This is the stiffener glued inside the drone's top hatch, a thin formed shell 490 mm long. With x aft from the hatch opening's front edge and z up from the parting plane, its underside is at z 0.4 and presses a foam seal 5 mm wide lying close to the wall. The shell's inside is about 32 mm from the middle at the front, 53 halfway and 38 at the back.

It also has to hold the hatch's front end down. The bulkhead there is 3 mm thick, from x −3 to 0, and has a notch 16.6 mm wide that is open from z −1 to 2.4. The rear end is held by a latch screw in an 8 mm pillar at x 478, which passes through the rim. Equipment stands up through the middle, so leave that open. Sixty a year.

A thin shell can't press a seal evenly by itself, so the rim gives it a flat, stiff edge. I choose 2 mm plywood, laser cut. Its top is then at z 2.4, level with the notch's top edge, so the bulkhead holds the front down.

The tongue is part of the same sheet: 16 mm wide in the 16.6 mm notch and reaching 6 mm forward, so it passes the 3 mm bulkhead and shows 3 mm beyond. Its corners have a 2 mm radius to help it find the notch.

The outline follows the shell from x 1 to 488.5. A 7 mm band along the sides covers the seal, and one opening from x 10 to 470 leaves the middle free. The bar behind it is 18.5 mm long and has an 8.2 mm hole that locates the pillar.

The model, in CadQuery:

```python
"""Hatch rim."""

import cadquery as cq

SHELL = 1.05
BOND = 0.1
THIN_PLY = 2


def oval(x, low, high, half):
    """An upright station of the pod or boom."""
    mid, r = (low + high) / 2, (high - low) / 2
    return [(x, 0.3 * half, low), (x, 0.84 * half, mid - 0.82 * r), (x, 1.08 * half, mid), (x, 0.8 * half, mid + 0.78 * r), (x, 0.27 * half, high)]


def vane(tail, lead, half):
    """A station of the fin, from its trailing to its leading edge."""
    widths = ((0, 2.6), (0.2, 0.55 * half), (0.55, 1.12 * half), (0.9, 0.9 * half), (1, 0.34 * half))
    return [(tail[0] + (lead[0] - tail[0]) * f, w, tail[1] + (lead[1] - tail[1]) * f) for f, w in widths]


POD = [oval(0, 62, 68, 3), oval(1, 57, 74, 8), oval(22, 46, 95, 20), oval(80, 27, 121, 36), oval(160, 10, 151, 49),
       oval(260, 1, 177, 58), oval(360, 1, 193, 60), oval(460, 1, 203, 58), oval(540, 1, 209, 52)]
HUMP = [[(590, 13, 1), (592, 38, 16), (594, 47, 105), (620, 34, 197), (628, 11, 214)],
        [(620, 12, 1), (621, 35, 14), (611, 44, 117), (666, 27, 204), (694, 9, 217)],
        [(642, 11, 1), (642, 33, 13), (620, 40, 121), (699, 24, 213), (754, 8, 211)],
        [(662, 11, 1), (660, 31, 12), (633, 33, 114), (705, 26, 218), (774, 7, 195)],
        [(682, 10, 1), (679, 30, 11), (641, 31, 104), (681, 28, 198), (749, 23, 180)],
        [(702, 10, 1), (699, 29, 11), (660, 29, 88), (683, 17, 156), (701, 6, 167)],
        [(724, 9, 1), (721, 27, 10), (676, 28, 61), (662, 26, 103), (684, 11, 122)],
        [(750, 8, 1), (748, 24, 10), (731, 28, 43), (707, 24, 70), (700, 8, 71)]]
BOOM = [[(790, 7, 2), (790, 20, 7), (790, 26, 35), (790, 22, 64), (790, 8, 68)],
        [(865, 6, 6), (865, 18, 11), (865, 23, 38), (865, 20, 64), (865, 7, 69)], oval(950, 10, 70, 18)]
FIN = [[(1040, 5, 13), (1038, 14, 20), (1030, 18, 42), (1022, 12, 64), (1020, 4, 72)],
       [(1130, 4, 17), (1125, 11, 24), (1105, 16, 55), (1078, 10, 92), (1070, 3, 100)],
       [(1210, 3, 12), (1198, 8, 26), (1155, 15, 75), (1111, 10, 122), (1102, 3, 133)],
       [(1249, 3, 10), (1230, 7, 32), (1178, 14, 92), (1129, 10, 146), (1120, 4, 156)],
       vane((1253, 45), (1135, 178), 12), vane((1258, 110), (1154, 204), 11), vane((1263, 175), (1170, 230), 10),
       vane((1267, 232), (1183, 252), 9), vane((1269, 264), (1191, 264), 9)]
LINES = POD + HUMP + BOOM + FIN
HATCH_SLOPE = 7
HATCH_LENGTH = 490
HATCH = cq.Location((103, 0, 102), (0, 1, 0), -HATCH_SLOPE)  # front edge of the hatch, on its parting plane
RIM_FOOT = 0.4
TONGUE = (6, 16)
LATCH_X = 478


def steps(first, last, count):
    return [first + (last - first) * k / count for k in range(count + 1)]


def fair(points, t):
    """The point at t (0 to 1) on the smooth cubic curve that the guide points steer."""
    spans = len(points) - 3
    knots = [0] * 3 + steps(0, 1, spans) + [1] * 3
    span = min(int(t * spans), spans - 1)
    p = list(points[span:span + 4])
    for r in (1, 2, 3):
        for j in range(3, r - 1, -1):
            share = (t - knots[span + j]) / (knots[span + j + 4 - r] - knots[span + j])
            p[j] = tuple(a + (b - a) * share for a, b in zip(p[j - 1], p[j]))
    return p[3]


def hull_point(u, v):
    """On the right side: u from the nose to the fin's top, v from the keel to the crown."""
    row = [fair(line, u) for line in zip(*LINES)]
    return cq.Vector(fair([(row[0][0], 0, row[0][2]), *row, (row[-1][0], 0, row[-1][2])], v))


def wall_point(u, v, depth):
    """The hull point moved that far under the outer surface."""
    step = 1e-4
    along = hull_point(u + step, v) - hull_point(u - step, v)
    around = hull_point(u, v + step) - hull_point(u, v - step)
    return hull_point(u, v) + along.cross(around).normalized() * depth


def to_wall(x, z, depth=SHELL + BOND):
    """Distance from the fuselage's middle plane to its right wall, at a place along the hatch."""
    u, v, step = 0.05 + x / 2200, 0.6, 1e-4
    # Newton's method: find the u and v whose wall point lies at x and z
    for _ in range(8):
        p = wall_point(u, v, depth)
        du = (wall_point(u + step, v, depth) - p) / step
        dv = (wall_point(u, v + step, depth) - p) / step
        det = du.x * dv.z - dv.x * du.z
        u += ((x - p.x) * dv.z - (z - p.z) * dv.x) / det
        v += ((z - p.z) * du.x - (x - p.x) * du.z) / det
    return wall_point(u, v, depth).y


def deck_side(level, x0, x1, inset):
    """Points along the right side of the pod's plan."""
    side = []
    for x in steps(x0, x1, 12):
        hull_x, _, hull_z = (HATCH * cq.Location((x, 0, level))).toTuple()[0]
        side.append((x, to_wall(hull_x, hull_z) - inset))
    return side


def deck(level, x0, x1, inset):
    """The pod's plan at a level above the hatch's parting plane, from x0 to x1."""
    side = deck_side(level, x0, x1, inset)
    return (
        cq.Workplane("XY", origin=(0, 0, -THIN_PLY / 2))
        .spline([(x, -y) for x, y in side])
        .lineTo(*side[-1])
        .spline(side[-2::-1], includeCurrent=True)
        .close()
        .extrude(THIN_PLY)
    )


def corner(side, low, high, center_x, radius):
    """Where the corner's arc touches the side, the arc's centre, and the way from there to the side."""
    for _ in range(40):
        d = (low + high) / 2
        tangent = side.tangentAt(d)
        outward = cq.Vector(-tangent.y, tangent.x, 0)
        center = side.positionAt(d) - outward * radius
        if center.x < center_x:
            low = d
        else:
            high = d
    return d, center, outward


def rounded_deck(level, x0, x1, inset, radius):
    """The same plan with rounded corners."""
    side = cq.Edge.makeSpline([cq.Vector(x, y, 0) for x, y in deck_side(level, x0, x1, inset)])
    start, front, front_way = corner(side, 0, 0.5, x0 + radius, radius)
    end, rear, rear_way = corner(side, 0.5, 1, x1 - radius, radius)
    front_mid = front + (front_way + cq.Vector(-1, 0, 0)).normalized() * radius
    rear_mid = rear + (rear_way + cq.Vector(1, 0, 0)).normalized() * radius
    points = [(p.x, p.y) for p in side.positions(steps(start, end, 36))]
    return (
        cq.Workplane("XY", origin=(0, 0, -THIN_PLY / 2))
        .moveTo(x0, 0)
        .lineTo(x0, front.y)
        .threePointArc((front_mid.x, front_mid.y), points[0])
        .spline(points[1:], includeCurrent=True)
        .threePointArc((rear_mid.x, rear_mid.y), (x1, rear.y))
        .lineTo(x1, 0)
        .close()
        .extrude(THIN_PLY)
        .mirror("XZ", union=True)
    )


level = RIM_FOOT + THIN_PLY
tongue = cq.Workplane("XY").box(2 * TONGUE[0], TONGUE[1], THIN_PLY).edges("|Z").fillet(2)
latch_hole = cq.Workplane("XY", origin=(LATCH_X, 0, -THIN_PLY / 2)).circle(4.1).extrude(THIN_PLY)

result = (
    deck(level, 1, HATCH_LENGTH - 1.5, 0)
    .union(tongue)
    .cut(rounded_deck(level, 10, LATCH_X - 8, 7, 6))
    .cut(latch_hole)
)
```
